A throttle cable's inner wire needs an end that lifts the carburettor slide. The wire is 1.2 mm galvanised 7 × 7 steel rope.

The slide has a round pocket 3.2 mm in diameter and 3.2 mm deep, with a slot for the wire through its bearing end. The wire leaves along the pocket's axis. Before the cable is fitted, the same end must stop against a steel nose with a 2.5 mm hole.

The worst pull is 300 N. This end goes on last, at the bench, after the wire has been threaded through the finished cable and cut to length, so the joint must be quick to make there. It lives in petrol vapour. Quantity: 20,000 a year.

Soldering suits a joint made last at the bench, so the part is brass, drilled and parted from drawn 3 mm bar and left bare for the solder. At 3 × 3 mm it drops into the pocket and overlaps the 2.5 mm hole by 0.25 mm all round.

Solder on a straight wire would carry 300 N over π × 1.2 × 3 = 11.3 mm², or 27 MPa, which is close to what soft solder stands. The joint therefore holds by shape too. The far end has a cup 2.2 mm in diameter and 1.7 mm deep, where the strands are spread and flooded. Pulled, they wedge against the cup's floor, which is 1.3 mm thick.

The 1.4 mm bore leaves 0.1 mm round the wire for solder to creep into. The cup's wall is 0.4 mm, as much as the pocket's size allows. A pull test has to confirm the 300 N.

CAD program (FreeCAD, mm):

```python
"""Slide nipple."""

import FreeCAD as App
import Part
from FreeCAD import Vector

NIPPLE_D, NIPPLE_L = 3, 3
NIPPLE_BORE, CUP_D, CUP_DEPTH = 1.4, 2.2, 1.7  # the upset strands, filled with solder, bear on the cup's floor

nipple = Part.makeCylinder(NIPPLE_D / 2, NIPPLE_L)
bore = Part.makeCylinder(NIPPLE_BORE / 2, NIPPLE_L)
cup = Part.makeCylinder(CUP_D / 2, CUP_DEPTH, Vector(0, 0, NIPPLE_L - CUP_DEPTH))
nipple = nipple.cut(bore).cut(cup)

result = nipple
Part.show(result)
```
